Two taper roller bearings of size 30208 share a 40 mm pin in each end of a robot's link, and this part keeps their inner rings apart; with two such ends in each machine, 300 are needed a year. The outer rings rest on both sides of a 6 mm rib with a 70 mm hole, and an M16 screw of class 12.9 clamps the inner rings toward each other with about 137 kN. The pair must run without play under a pull of 72 kN, in grease, swinging slowly.

The length decides how the bearings run. Clamping pushes both inner rings into their outer rings, so a spacer slightly shorter than the free gap between them gives preload and a long one gives play. One as long as the 6 mm rib would be 3.5 mm too short and leave the whole clamp force on the rollers, because a 30208's inner ring ends 1.75 mm short of its outer ring's back. So the spacer is nominally 9.5 mm long, and is picked to size for each pair.

The rest is a plain ring. A bore of 40.2 mm slides over the pin without steering it. The outside is 49 mm, which supports the inner rings' faces and clears the 70 mm hole by 10.5 mm all round. A round 50 mm would be 1 mm too much: a 30208 allows a shoulder of at most 49 mm at this end of its inner ring, or the cage may rub on it.

At that size, after 0.5 mm chamfers, the end faces measure 48 over 41.2 mm, or 476 mm². The clamp force puts 137,000 / 476 = 288 MPa on them, which normalised C45 bears without yielding, though closely: it yields at 305 MPa. The ring is turned from bar and needs no coating in the grease.

The part in CadQuery (millimetres):

```python
"""Eye spacer."""

import cadquery as cq

PIN_D = 40
EYE_WEB = 3
CONE_GAP = 1.75  # a 30208's inner ring ends so far short of its outer ring's back
SPACER_D = 49  # the largest shoulder that a 30208 allows at the small end of its inner ring
SPACER_HALF = EYE_WEB + CONE_GAP  # nominal: spacers are picked to size for each pair

result = (
    cq.Workplane("XY")
    .circle(SPACER_D / 2)
    .circle((PIN_D + 0.2) / 2)
    .extrude(SPACER_HALF, both=True)
    .faces("<Z or >Z")
    .edges()
    .chamfer(0.5)
)
```
